- Job: stiffens a plastic leg brace under the sole and behind the calf, and forms the upper jaw of its clamp on a pedal.
- Datum: the brace's flat underside, above the pedal's axis; x toward the heel.
- Pedal: 46 wide in x, under the part. Lugs on its top, 30.6 apart, keep the part from sliding along it, and a pocket takes the tail of the rivet at x = -12. Clamp spacers 20 wide stand on both sides of it, with M5 studs at x = ±33.3. Nothing may stand up under the foot.
- Brace, sole: 4 mm rivets at x = -12 and 72.
- Brace, calf: its back starts at x = 106 and leans 12 degrees toward the heel; its heel corner is cut off by 11. Rivets at 115 and 240 up the calf. Straps 1.5 thick pass between brace and part.
- Load: a limp 12 kg leg, 118 N, at worst all at the heel, x = 95. The clamp's nuts also press the part on the pedal with 1400 N.
- Touched and wiped daily; 4,000 a year.

One strip can do both jobs if it is bent once at the heel. It is 30 x 4, laser cut from 5052-H32 and turned up by 78 degrees, which gives the 12 degree lean. This alloy bends well at an inside radius of 8, twice the thickness, and that radius fits outside the brace's cut corner. It needs no paint.

With the whole leg on the heel, the moment at the rear stud is 118 x 0.062 = 7.3 N m. The hole leaves 25 mm of width there, less the broken edges, so the stress is 111 MPa, against a yield of about 190. The pedal's rear edge bears more, since the clamp bends the strip there too: 700 N at each stud, 10.3 from the edge, is 7.2 N m. The heel's load brings 118 x 0.072 = 8.5 N m to that edge, and the clamp's lower plate, a strip of the same section, takes about half of it. That leaves 11.5 N m on the full width, or 145 MPa, which is still under the yield. Steel of the same size would weigh nearly three times as much on a moving pedal.

The stud holes are 5 mm, for self-clinching studs that end flush under the foot. The calf leg stands 1.5 behind the brace, so the straps pass, and it reaches just above the upper rivet. The toe end stops at x = -53, beyond the front spacer. Corners are rounded to 6, since hands and the other leg touch them. They touch the long edges too, which the laser leaves sharp, so all outer edges are broken by 0.5 before the strip is bent.

The model, in build123d:

```python
"""Spine. z = 0 is the pedal's axis; the brace's underside lies at z = SOLE_Z, 14.2 above it."""

import math
from build123d import *

CUT = Mode.SUBTRACT
SIDES = (1, -1)


def sin(degrees):
    return math.sin(math.radians(degrees))


def cos(degrees):
    return math.cos(math.radians(degrees))


def tan(degrees):
    return math.tan(math.radians(degrees))


PEDAL_W = 46
PEDAL_H = 20.4
SPINE_W, SPINE_T, SPINE_R, SPINE_TOE, SPINE_L, SPINE_END_R = 30, 4, 8, -53, 255, 6
SPINE_BREAK = 0.5  # all outer edges are broken so far, before the strip is bent
SOLE_Z = PEDAL_H / 2 + SPINE_T
HEEL_X = 106
CALF_LEAN = 12
BRACE_T = 2.5
STRAP_T = 1.5
CLAMP_BLOCK = 20
CLAMP_PLAY = 0.3
CLAMP_X = (PEDAL_W + CLAMP_BLOCK) / 2 + CLAMP_PLAY
CLAMP_STUD = 5
SOLE_RIVETS = (-12, 72)
CALF_RIVETS = (115, 240)
RIVET_HOLE = 4.1


def outline(points, plane=Plane.XY):
    """A flat face through corners (x, y) or (x, y, radius)."""
    face = Face(Wire.make_polygon([p[:2] for p in points]))
    for p in points:
        if len(p) > 2 and p[2]:
            face = face.fillet_2d(p[2], [min(face.vertices(), key=lambda v: math.dist((v.X, v.Y), p[:2]))])
    return plane.location * face


def lathe(*points):
    """Half a section (radius, z), to be revolved about Z."""
    return outline(points, Plane.XZ)


def peg(x, y, z0, z1, d0, d1=None):
    """A round boss or pin along Z, d0 across at z0 and d1 at z1."""
    return Pos(x, y, 0) * Solid.revolve(lathe((0, z0), (d0 / 2, z0), ((d1 or d0) / 2, z1), (0, z1)), 360, Axis.Z)


def strip(path, thickness, plane):
    """The edge view of a bent strip. path: start, heading, and legs (straight length, turn to the left, inside radius) along its middle."""
    start, heading, legs = path
    left = lambda a: Vector(-sin(a), cos(a))
    at, sides = Vector(*start), ([], [])
    ends = [Edge.make_line(at + left(heading) * thickness / 2, at - left(heading) * thickness / 2)]
    for length, turn, radius in legs:
        to = at + Vector(cos(heading), sin(heading)) * length
        arm = math.copysign(radius + thickness / 2, turn)
        centre = to + left(heading) * arm
        for side, off in zip(sides, (thickness / 2, -thickness / 2)):
            side.append(Edge.make_line(at + left(heading) * off, to + left(heading) * off))
            if turn:
                side.append(Edge.make_three_point_arc(*(centre - left(heading + turn * f) * (arm - off) for f in (0, 0.5, 1))))
        heading += turn
        at = centre - left(heading) * arm
    ends.append(Edge.make_line(at + left(heading) * thickness / 2, at - left(heading) * thickness / 2))
    return plane.location * Face(Wire([ends[0], *sides[0], ends[1], *sides[1][::-1]]))


CALF_FRAME = Plane((HEEL_X, 0, SOLE_Z), (0, 1, 0), (sin(CALF_LEAN), 0, cos(CALF_LEAN)))  # z up the calf, y toward the shin
SOLE_PLACES = [Pos(x, 0, SOLE_Z + BRACE_T) for x in SOLE_RIVETS]
CALF_PLACES = [CALF_FRAME.location * Pos(0, BRACE_T, height) * Rot(-90, 0, 0) for height in CALF_RIVETS]


def rivet_holes(places):
    return [place * peg(0, 0, -12, 1, RIVET_HOLE) for place in places]


SPINE_KNEE = HEEL_X + (STRAP_T + SPINE_T / 2) / cos(CALF_LEAN) - SPINE_T / 2 * tan(CALF_LEAN)
SPINE_BEND = (SPINE_R + SPINE_T / 2) * tan(45 - CALF_LEAN / 2)
SPINE_PATH = ((SPINE_TOE, SOLE_Z - SPINE_T / 2), 0, [(SPINE_KNEE - SPINE_BEND - SPINE_TOE, 90 - CALF_LEAN, SPINE_R), (SPINE_L - SPINE_BEND, 0, 0)])

with BuildPart() as spine:
    extrude(strip(SPINE_PATH, SPINE_T, Plane.XZ), SPINE_W / 2, both=True)
    fillet(spine.edges().filter_by(lambda e: abs(e.length - SPINE_T) < 0.01 and (e.center().X < SPINE_TOE + 1 or e.center().Z > SPINE_L - 10)), SPINE_END_R)
    chamfer(spine.edges().filter_by(lambda e: min(abs(e.length - SPINE_T), abs(e.length - SPINE_W)) > 0.01), SPINE_BREAK)  # all but the lines where a flat runs into a round
    add(rivet_holes(SOLE_PLACES + CALF_PLACES), mode=CUT)
    with Locations(*[(s * CLAMP_X, 0, SOLE_Z) for s in SIDES]):
        Hole(CLAMP_STUD / 2, SPINE_T)

result = spine.part
```
